This panel closes the back of a control cabinet and carries its services. The opening is 410 × 170 mm. The panel rests on brackets 3 mm behind the frame's face and stays within that face. M4 threads are at (±194, ±74) from the middle, seen from behind.

Units to pass or hold:
- regulator neck 30 at (−70, 35)
- M20 pump connection at (110, 10)
- M22 vent at (−180, −5)
- M12 cable gland, finished hole 12.2 to 12.6, at (135, 58)
- mains inlet, body 27.1 × 47.1, at (165, −15), M3 screws 20 either side
- two valve blocks centred at (±172.5, 40): 15 mm bosses 12.5 either side; 12.5 lower, a 6 mm button in the middle and M4 screws 17 either side
- M4 × 10 weld stud for the panel's protective earth wire, on the inner face at (125, −50)

About 50 W must leave the cabinet without a fan, and no finger may reach in. Make 120 a year.

Steel sheet 2 mm thick holds the valve blocks, regulator and pump connection without flanges, and DC01 is the cheap grade for it. One laser program cuts the outline, 409.2 × 169.2, and every hole. The earth stud is then welded to the bare sheet, which carries the mains inlet and must be earthed; powder coat follows, with the stud masked.

Threaded necks get half a millimetre of room: 30.5, 20.5 and 22.5. The bosses get 15.5 and the release buttons 7.5, so that a button can't bind as it is pressed. The gland's hole is cut 12.6 and ends near 12.4 under the coat.

The free middle of the sheet takes the ventilation. Two fields lie one above the other at x = 20, each of nine upright slots, 40 × 4 at a pitch of 10. Together they open about 2,800 mm², and 4 mm keeps fingers out. With one field high and one low, warm air can leave above while cool air enters below.

The model, in CadQuery:

```python
"""Rear panel, without its welded earth stud."""

import cadquery as cq

BOTH = (-1, 1)
CLEAR = {3: 3.4, 4: 4.5, 5: 5.5, 6: 6.6, 8: 9}  # ISO 273, medium
FRAME_W, FRAME_H = 470, 230
PROFILE = 30
OPEN_W = FRAME_W - 2 * PROFILE
OPEN_H = FRAME_H - 2 * PROFILE
PANEL_T = 2
PANEL_GAP = 0.4
PANEL_SCREW_IN = 11
VENT_SLOT, VENT_PITCH, VENTS = (40, 4), 10, 9
REAR_VENTS = [(20, -35), (20, 35)]
COAT_ROOM = 0.4  # a panel's close cut-outs are cut this much larger, and have their standard sizes once powder coated
M20_HOLE = 20.5
REGULATOR_HOLE = 30.5
GLAND_HOLE = 12.2
REAR_GLAND = (135, 58)
CHECK_PITCH = 25
CHECK_BOSS = 15
CHECK_SCREW, CHECK_ROW, CHECK_BUTTON = 17, 12.5, (6, 10)  # two screws, and between them the release button, which stands out of the panel
CHECK_VALVES = [(-s * 172.5, 40) for s in BOTH]  # one for each lid cylinder, from the rear panel's middle
CHECK_PORTS = [(u + s * CHECK_PITCH / 2, v) for u, v in CHECK_VALVES for s in BOTH]  # seen from behind, the left one shuts and the right one opens
CHECK_SCREWS = [(u + s * CHECK_SCREW, v - CHECK_ROW) for u, v in CHECK_VALVES for s in BOTH]
CHECK_BUTTONS = [(u, v - CHECK_ROW) for u, v in CHECK_VALVES]
SEAL_REGULATOR, PUMP_STUB, INLET = (-70, 35), (110, 10), (165, -15)  # from the rear panel's middle
VENT_OUTLET = (-180, -5)
VENT_HOLE = 22.5
INLET_CUTOUT, INLET_SCREW = (27.5, 47.5), 20  # IEC 60320 C14 with switch and fuse


def panel_screws(opening):
    return [(i * (opening / 2 - PANEL_SCREW_IN), j * (OPEN_H / 2 - PANEL_SCREW_IN)) for j in BOTH for i in BOTH]


def panel_blank(opening, vents=()):
    """A panel for an opening of the frame, seen from outside, with its screw holes and vent slots."""
    blank = (
        cq.Workplane("XY")
        .rect(opening - 2 * PANEL_GAP, OPEN_H - 2 * PANEL_GAP)
        .extrude(-PANEL_T)
        .edges("|Z")
        .fillet(1)
        .pushPoints(panel_screws(opening))
        .hole(CLEAR[4])
    )
    slots = [(u + (i - (VENTS - 1) / 2) * VENT_PITCH, v) for u, v in vents for i in range(VENTS)]
    if slots:
        blank = blank.pushPoints(slots).slot2D(*VENT_SLOT, 90).cutBlind(-PANEL_T)
    return blank


INLET_SCREWS = [(INLET[0] + s * INLET_SCREW, INLET[1]) for s in BOTH]

panel = (
    panel_blank(OPEN_W, REAR_VENTS)
    .pushPoints([SEAL_REGULATOR]).hole(REGULATOR_HOLE)
    .pushPoints([PUMP_STUB]).hole(M20_HOLE)
    .pushPoints(CHECK_PORTS).hole(CHECK_BOSS + 0.5)
    .pushPoints(CHECK_SCREWS).hole(CLEAR[4])
    .pushPoints(CHECK_BUTTONS).hole(CHECK_BUTTON[0] + 1.5)
    .pushPoints([VENT_OUTLET]).hole(VENT_HOLE)
    .pushPoints([REAR_GLAND]).hole(GLAND_HOLE + COAT_ROOM)
    .pushPoints([INLET]).rect(*INLET_CUTOUT).cutBlind(-PANEL_T)
    .pushPoints(INLET_SCREWS).hole(CLEAR[3])
)

result = panel
```
